- What it does: one half of the airtight sleeve round a gripper's folding palm. Vacuum draws it into a gap between stiff blocks, and the palm folds.
- Datum: centre of the palm's underside; x toward this half's end, z up.
- It ends at x 21.5 against a rigid carrier, where the palm is 48 mm wide and 31 high. At x 0 it runs on into the other half, 57 mm wide and 27 high.
- The fold is at x 10, 16 degrees, upward. The blocks inside are made to suit.
- A glass cloth, 0.3 mm thick, with rows of 2 mm holes, must be buried in the underside and lower flanks.
- Two pads, 9 (x) x 6.5 mm, pass through the underside at x 0, y ±6.5.
- A fixed arch, 13 mm wide, crosses at x 0, with 64 mm between its legs and its underside at z 30. A suction cup's stem, 13 mm in diameter, hangs from its middle down to z 26.5.
- Vacuum: 80 kPa. Ten a year.

A joint at the palm's middle would be a place to leak, so both halves are pressed as one sleeve round a mandrel and never cut. The material is 30 Shore A silicone, soft enough to be drawn into the gap.

The wall is 1.5 mm: two layers of 0.6 mm with the 0.3 mm cloth between them. The layers meet through the cloth's holes and round its edges, which keys the cloth in and keeps its cut edges from the air.

Two grooves, 0.8 mm wide and 0.4 mm deep, start 7.5 mm above the underside, one on each side of the fold, and spread apart as they rise; a short one joins their feet. They leave 1.1 mm of wall and tell the skin where to crease. The underside stays flat there, since it is the hinge.

The top dips in a shallow saddle between two ridges, and the flanks pass inside the arch's legs. At x 0 the saddle's floor is at z 23.2, 3.3 mm under the cup's stem; a top level with the ridges, at z 26.7, would touch it. A low bead runs along each ridge. The openings for the pads match them in size, so the skin closes round them.

CAD program (CadQuery, mm):

```python
"""Palm narrow skin, in the gripper's frame: the palm's underside is at z 54.5, and this half's end at x -21.5."""

from math import cos, radians, sin, tan
import cadquery as cq

LEAD = 0.5  # lowers the count of holes in the cloth's wings
FAR = 120  # length of through cuts
SEAT_SCREW_Y = 6.5
SEAT_PAD = (9, 6.5)
ARCH_TOP = 88.5
PALM_ROWS = [(-21.5, 24, 15.5, 1.5), (-11, 25.5, 14, 2.5), (0, 28.5, 13.5, 3.5), (11, 32, 14.5, 3), (21.5, 36, 17, 2)]
PALM_Z, RIDGE_ANGLE = 54.5, 78
PALM_END = PALM_ROWS[-1][0]
LAYER, FABRIC_T = 0.5, 0.3  # silicone past the cloth's ends and round the pads; the cloth's thickness
PALM_LAYER = 0.6  # thinner layers don't fill a mould of this size
PALM_SKIN = 2 * PALM_LAYER + FABRIC_T
PALM_HINGE_X = 10
CREASE, CREASE_FROM, CREASES = (0.8, 0.4), 62, [(7.5, -12), (11.5, 15)]  # the skin's fold lines: width, depth; lowest height; x at the bottom, lean
BEAD, BEAD_Y = (2, 0.5), (13.5, 24.5)  # the bead along each ridge: width, height; y at the narrow and the wide end
PALM_AIR_Z = 68.5
PALM_KEY_X, PALM_KEY_D, PALM_KEY_PITCH = (PALM_HINGE_X, 14, 18), 2, 4  # rows of holes through which the skin's layers grip the cloth
WING_Y, WING_SKEW, WING_R, WING_WRAP = 14.4, 15, 13, 50  # the cloth's wings cradle the blocks: their root line at x = 0 and its angle; radius, wrap
WINGS, WING_KEYS = [(-16, 5), (1.5, 10), (18.5, 5)], (16, 34)  # place along the root line, width; angles of their keying holes
ROOT_X = 52.8
SIDES = (1, -1)
SEATS = [(0, s * SEAT_SCREW_Y) for s in SIDES]


def between(rows, at):
    """The value at a place, on straight lines through the rows."""
    (a, p), (b, q) = next((pair for pair in zip(rows, rows[1:]) if at <= pair[1][0]), rows[-2:])
    return p + (q - p) * (at - a) / (b - a)


def palm_section(row, inset=0.0):
    """The palm across its length: a flat bottom, two round flanks, and a saddle between their ridges."""
    at, half, flank, saddle = row
    y, z, r = half - flank, PALM_Z + flank, flank - inset
    ridge_y, ridge_z = y + r * cos(radians(RIDGE_ANGLE)), z + r * sin(radians(RIDGE_ANGLE))
    return (
        cq.Workplane("YZ", origin=(at, 0, 0))
        .moveTo(-y, z - r)
        .lineTo(y, z - r)
        .threePointArc((y + r, z), (ridge_y, ridge_z))
        .threePointArc((0, ridge_z - saddle), (-ridge_y, ridge_z))
        .threePointArc((-y - r, z), (-y, z - r))
        .close()
        .val()
    )


def palm_form(inset):
    return cq.Workplane(obj=cq.Solid.makeLoft([palm_section(row, inset) for row in PALM_ROWS]))


def palm_fabric_half(x):
    return WING_Y + x * tan(radians(WING_SKEW))


def palm_keys():
    """x, y of the keying holes in the palm's cloth."""
    counts = {s * x: int(2 * (palm_fabric_half(s * x) - PALM_KEY_D) / PALM_KEY_PITCH) + 1 for s in SIDES for x in PALM_KEY_X}
    return [(x, (k - (count - 1) / 2) * PALM_KEY_PITCH) for x, count in counts.items() for k in range(count)]


def wing_root(at):
    """On the cloth's underside, at a place along the far root line: x runs along this line, y outward."""
    return cq.Location((0, WING_Y, PALM_Z + PALM_LAYER), (0, 0, 1), WING_SKEW) * cq.Location((at, 0, 0))


def wing_keys():
    """Place along the root line and angle of wrap of the keying holes in the wings."""
    counts = {at: int((wide - PALM_KEY_D) / PALM_KEY_PITCH - LEAD) + 1 for at, wide in WINGS}
    return [(at + (k - (count - 1) / 2) * PALM_KEY_PITCH, angle) for at, count in counts.items() for k in range(count) for angle in WING_KEYS]


def palm_cloth_outline():
    edge = [(x, palm_fabric_half(x)) for x in (LAYER - PALM_END, PALM_END - LAYER)]
    return [*[(x, -y) for x, y in edge], *reversed(edge)]


def palm_cloth():
    """The cloth without its holes: flat under the palm, with a pair of wings that run up the flanks at each block and leave the gaps free to fold."""
    wings = cq.Workplane(cq.Plane(wing_root(0) * cq.Location((0, 0, 0), (1, 0, 0), 90)))
    for at, wide in WINGS:
        wings = wings.moveTo(at, FABRIC_T / 2).rect(wide, FABRIC_T)
    wings = wings.revolve(WING_WRAP, (0, WING_R + FABRIC_T), (1, WING_R + FABRIC_T))
    sheet = cq.Workplane("XY", origin=(0, 0, PALM_Z + PALM_LAYER)).polyline(palm_cloth_outline()).close().extrude(FABRIC_T)
    return wings.mirror("XZ", union=True).union(sheet)


def palm_cloth_holes():
    return (
        cq.Workplane("XY", origin=(0, 0, PALM_Z))
        .pushPoints(SEATS)
        .rect(*(size + 2 * LAYER for size in SEAT_PAD))
        .pushPoints(palm_keys())
        .circle(PALM_KEY_D / 2)
        .extrude(PALM_SKIN)
    )


def make_palm_fabric():
    """One sheet of glass cloth from carrier to carrier and from flank to flank: the hinge of both gaps. The part that carries the two pads clamps its middle."""
    key = cq.Workplane("XY").cylinder(PALM_SKIN, PALM_KEY_D / 2).val()
    places = [
        wing_root(at) * cq.Location((0, 0, WING_R + FABRIC_T), (1, 0, 0), angle) * cq.Location((0, 0, -WING_R))
        for at, angle in wing_keys()
    ]
    keys = cq.Workplane(obj=cq.Compound.makeCompound([key.moved(place) for place in places]))
    return palm_cloth().cut(keys).cut(keys.mirror("XZ")).cut(palm_cloth_holes())


def palm_outside():
    """The palm's form with a bead along each ridge, and a fold line on each side of each gap and under it."""
    (wide, deep), (bead_w, bead_h) = CREASE, BEAD

    beads = cq.Workplane("XY", origin=(0, 0, PALM_AIR_Z))
    for s in SIDES:
        line = [(x, s * between(list(zip((-PALM_END, PALM_END), BEAD_Y)), x)) for x in (-ROOT_X, ROOT_X)]
        beads = beads.polyline([*[(x, y - bead_w / 2) for x, y in line], *[(x, y + bead_w / 2) for x, y in reversed(line)]]).close()
    beads = beads.extrude(FAR).intersect(palm_form(-bead_h))

    def fold(grow):
        """Down the inner fold line, along under the gap, and up the outer one."""
        heights = (CREASE_FROM - grow, ARCH_TOP + 1)
        inner, outer = ([(x + way * grow + (z - PALM_Z) * tan(radians(lean)), z) for z in heights] for way, (x, lean) in zip((-1, 1), CREASES))
        return [*reversed(inner), *outer]

    creases = (
        cq.Workplane("XZ")
        .polyline([*fold(wide / 2), *reversed(fold(-wide / 2))])
        .close()
        .extrude(FAR / 2, both=True)
        .mirror("YZ", union=True)
        .cut(palm_form(deep))
    )
    pads = cq.Workplane("XY", origin=(0, 0, PALM_Z)).pushPoints(SEATS).slot2D(*SEAT_PAD).extrude(PALM_SKIN)
    return palm_form(0).union(beads).cut(creases).cut(pads)


def palm_sleeve():
    """The palm's skin: one seamless moulding round its cloth."""
    return palm_outside().cut(palm_form(PALM_SKIN)).cut(make_palm_fabric())


# the half of the one sleeve that folds with that carrier; there is no joint between the halves
half_space = cq.Workplane("XY").box(FAR, FAR, FAR, centered=(False, True, False)).translate((-FAR, 0, 0))
result = palm_sleeve().intersect(half_space)
```
